- The fixed surface against which a spinning roller throws a soft ball of 229 mm out through a window.
- Datum: the roller's axis; x points back, away from the window, z up. The roller is 67 mm across.
- The narrowest gap for the ball is 174 mm, between the roller and a 2 mm rubber lining, 140 mm wide, under this part. The throw rises by 10° towards the window.
- Two upright cheeks stand 250 mm apart inside. Each has M4 threads at (−5, 229) and (64, 217) mm.
- The window's round wall is 61 mm ahead of the axis at the middle, and nearer at the sides.
- Balls arrive from behind and from one side (+y, the right as one looks towards the window), and must be pressed on to the roller. After the narrowest point nothing may touch the ball's top.
- A ball presses with up to about 110 N.
- One a year.

One sheet does it all: 2 mm 5052-H32, cut by laser and bent. Flanges 25 mm high turn up along both cheeks. They take the four screws away from the ball's side and keep the sheet's ends from turning. Across the 250 mm between them it is a flat strip, 40 mm wide at its narrowest. Reckoned at that width with both ends held, 110 N in the middle bends it by about 5 mm, and the gap opens by as much. The stress is about 130 MPa; 5052-H32 yields at about 190 MPa.

The sheet follows the 10° of the throw. Ahead of the nip it is cut away over 190 mm of width, so the ball is let go there. Only two horns reach on towards the window, and they narrow to clear the round wall.

Behind the nip a tongue as wide as the lining runs back 105 mm. A further 60 mm are bent down by 15°, so they close over an arriving ball and press it on to the roller. The tail's corner on the side where balls arrive is cut back by 45 mm, so a ball does not catch on it.

The ball's stiffness is uncertain, so the sheet should be tried with a stiff one.

The model, in build123d:

```python
"""Hood. The roller squeezes the ball against it and lets go at the nip; only its two horns reach on to the window.

Its tail closes over an arriving ball, and presses it on to the roller.

The origin is the sheet's underside at the nip, 209.5 mm from the roller's axis; x runs back along the sheet.
The hood is fitted turned by 10 degrees about y, its back end down."""

import math
from build123d import *

X = Vector(1, 0, 0)
Y = Vector(0, 1, 0)
Z = Vector(0, 0, 1)
SIDES = (-1, 1)
THIN = 2
CLEAR = {3: 3.4, 4: 4.5, 5: 5.5, 6: 6.6}
SHOOTER_Y = 125
HOOD_LIP, HOOD_KNEE, HOOD_SIDES, HOOD_SCREWS = -80, 105, (-62, 40), (-45, 25)  # along the hood, from the nip
HOOD_W, HOOD_FLANGE, LINING_W = 190, 25, 140
HOOD_WRAP, HOOD_TAIL, HOOD_LEAD_IN = 15, 60, 45  # its tail is bent down behind the ball; the corner that the ball comes by is cut back


def polar(r, degrees):
    return r * math.cos(math.radians(degrees)), r * math.sin(math.radians(degrees))


def outline(points, radius=0, plane=Plane.XY):
    with BuildSketch() as sketch:
        with BuildLine():
            Polyline(*points, close=True)
        make_face()
        if radius:
            fillet(sketch.vertices(), radius)
    return plane * sketch.sketch


def hole(at, along, d, depth, **more):
    return {"at": tuple(at), "along": tuple(along), "d": d, "depth": depth, **more}


def drill(holes):
    tools = []
    for h in holes:
        at = Plane(origin=h["at"], z_dir=h["along"])
        tool = Solid.make_cylinder(h.get("ream", h["d"]) / 2, h["depth"], at)
        if "tap" in h:
            tool += Solid.make_cylinder(h["tap"] / 2, h["tap_depth"], at)
        if "countersink" in h:
            tool += Solid.make_cone(h["countersink"] / 2, 0, h["countersink"] / 2, at)
        tools.append(tool)
    add(tools, mode=Mode.SUBTRACT)


def folded(points, thickness, radius, plane):
    """The edge of a bent sheet whose middle follows the points, with that inside radius."""
    points, sides = [Vector(*p) for p in points], ([], [])
    ways = [(b - a).normalized() for a, b in zip(points, points[1:])]
    for side, edges in zip(SIDES, sides):
        last = points[0] + Z.cross(ways[0]) * side * thickness / 2
        for p, a, b in zip(points[1:], ways, ways[1:]):
            turn, mid = math.copysign(1, a.cross(b).Z), (Z.cross(a) + Z.cross(b)).normalized()
            centre = p + mid * turn * (radius + thickness / 2) / mid.dot(Z.cross(a))
            arc = [centre - n * turn * (radius + thickness / 2 * (1 - side * turn)) for n in (Z.cross(a), mid, Z.cross(b))]
            edges += [Edge.make_line(last, arc[0]), Edge.make_three_point_arc(*arc)]
            last = arc[2]
        edges.append(Edge.make_line(last, points[-1] + Z.cross(ways[-1]) * side * thickness / 2))
    ends = [Edge.make_line(sides[0][k] @ t, sides[1][k] @ t) for k, t in ((0, 0), (-1, 1))]
    return plane * Face(Wire(sides[0] + sides[1] + ends))


HOOD_HOLES = [hole((x, -SHOOTER_Y, 15), Y, CLEAR[4], 2 * SHOOTER_Y) for x in HOOD_SCREWS]


def hood_back(level, thickness, radius):
    """From the nip back to the tail's end; level is the height of its middle over the hood's underside."""
    knee = Vector(HOOD_KNEE + level * math.tan(math.radians(HOOD_WRAP / 2)), level)
    tail, half = Plane((knee.X, 0, knee.Y), X.rotate(Axis.Y, HOOD_WRAP), Z.rotate(Axis.Y, HOOD_WRAP)), LINING_W / 2
    extrude(folded([(0, level), knee, knee + Vector(*polar(HOOD_TAIL, -HOOD_WRAP))], thickness, radius, Plane.XZ), half, dir=Y, both=True)
    extrude(outline([(10, half), (HOOD_TAIL, half), (HOOD_TAIL, half - HOOD_LEAD_IN)], plane=tail), thickness, both=True, mode=Mode.SUBTRACT)


side, flat = SHOOTER_Y - THIN / 2, SHOOTER_Y - 2 * THIN
horns = [(HOOD_SIDES[0], flat), (HOOD_LIP, HOOD_W / 2 + 9)]
with BuildPart() as hood:
    extrude(folded([(-side, HOOD_FLANGE), (-side, THIN / 2), (side, THIN / 2), (side, HOOD_FLANGE)], THIN, THIN, Plane.YZ.offset(HOOD_SIDES[0])), HOOD_SIDES[1] - HOOD_SIDES[0], dir=X)
    extrude(outline(horns + [(x, -y) for x, y in horns[::-1]]), THIN, dir=Z)
    with BuildSketch(), Locations((HOOD_LIP, 0)):
        RectangleRounded(-2 * HOOD_LIP, HOOD_W, 12)
    extrude(amount=THIN, mode=Mode.SUBTRACT)
    hood_back(THIN / 2, THIN, THIN)
    drill(HOOD_HOLES)

result = hood.part
```
